Two quadcopter arms meet root to root on the frame's centre line, and this part presses both down onto the floor plate. Measure from the frame's centre, x across and y towards the tail.

M3 screws come up through the roots at four places. At (±10, 35.5) they run on into 6 mm posts that stand on this part. At (±18.5, 26.5) they end in bought press nuts fitted from above: 4.5 mm over the knurl, shank 1.8 mm, flange 6.3 mm. During assembly the part is lowered over the two inner screws, which already stand upright.

Each screw clamps with about 1.7 kN. In a crash an arm's tip is pushed up with 100 N, 108 mm from its screw pair. The front pair of arms is the same layout turned half round, and should use the same part: 10,000 a year. Every gram counts.

The knock makes 10.8 N m about a screw pair. Against 3.3 kN of clamping force, that moves the pressure 3.3 mm off the screws' axes, about the rim of the nut's flange. The part is therefore squeezed far more than bent, and 2 mm carbon-epoxy plate will do. That also takes the 1.8 mm nut shank without it touching the arm. Crushing under the flange still needs a crash test.

I route it as a shallow V that follows the two roots and joins them across the centre line. It is symmetrical about that line, and half a turn makes it fit the front pair.

The inner holes are 3.2 mm with a 0.3 mm lead-in underneath, so the plate finds the standing screws. The outer ones are 4.2 mm, for the knurl to cut into, with their lead-in on top, where the nuts enter.

The model, in CadQuery:

```python
"""Clamp plate."""

import math
import cadquery as cq

CLAMP_T = 2
PLATE_CHAMFER = 0.2
LEAD_IN = 0.3  # where a screw or nut enters
M3_HOLE = 3.2
M3_MOUTH_D = M3_HOLE + 2 * LEAD_IN
NUT_HOLE = 4.2
NUT_MOUTH_D = NUT_HOLE + 2 * LEAD_IN
OUTER_SCREW = (18.5, 26.5)
INNER_SCREW = (10, 35.5)
ROOT_GAP = 0.05  # the two roots of a pair butt within the play of their screws
ROOT_FRONT = [(22.5, 25.5, 3), (19.5, 21.5, 2.5), (4, 30.5, 5)]  # in plan, shared with the arms' roots
ROOT_BUTT = [(ROOT_GAP / 2, 31, 0.6), (ROOT_GAP / 2, 37.5, 0.6)]
ROOT_BACK = [(4, 38, 6), (9, 40, 6)]
CLAMP_END = [(18.5, 38.5, 2), (25, 30.5, 1.2)]


def flip(corners, x=-1, y=1):
    """The corners mirrored across the frame (x) or along it (y), in reverse order."""
    return [(x * u, y * v, r) for u, v, r in reversed(corners)]


def whole(half):
    """A half outline closed with its mirror image across the frame."""
    return half + flip([corner for corner in half if corner[0]])


def both_sides(*places):
    return [(side * x, y) for x, y in places for side in (1, -1)]


def profile(corners):
    """The closed outline through the corners, each rounded with its radius."""
    points = [cq.Vector(x, y) for x, y, _ in corners]
    arcs = []
    for k, (point, (_, _, radius)) in enumerate(zip(points, corners)):
        back, on = ((points[(k + step) % len(points)] - point).normalized() for step in (-1, 1))
        half = back.getAngle(on) / 2
        reach = radius / math.tan(half)
        crown = point + (back + on).normalized() * (radius / math.sin(half) - radius)
        arcs.append((point + back * reach, crown, point + on * reach))
    last = arcs[-1][2]
    outline = cq.Workplane("XY").moveTo(last.x, last.y)
    for start, crown, end in arcs:
        outline = outline.lineTo(start.x, start.y).threePointArc((crown.x, crown.y), (end.x, end.y))
    return outline.close()


def clamp_plate_sketch():
    front, back = [(0, ROOT_BUTT[0][1], 10)], [(0, ROOT_BUTT[1][1], 10)]
    return profile(whole(back + ROOT_BACK + CLAMP_END + ROOT_FRONT + front))


plate = clamp_plate_sketch().extrude(CLAMP_T).faces(">Z").chamfer(PLATE_CHAMFER)
plate = (
    plate.faces("<Z")
    .workplane(origin=(0, 0, 0))
    .pushPoints([(x, -y) for x, y in both_sides(INNER_SCREW)])  # y runs backwards seen from below
    .cskHole(M3_HOLE, M3_MOUTH_D, 90)
)
plate = (
    plate.faces(">Z")
    .workplane(origin=(0, 0, 0))
    .pushPoints(both_sides(OUTER_SCREW))
    .cskHole(NUT_HOLE, NUT_MOUTH_D, 90)
)

result = plate
```
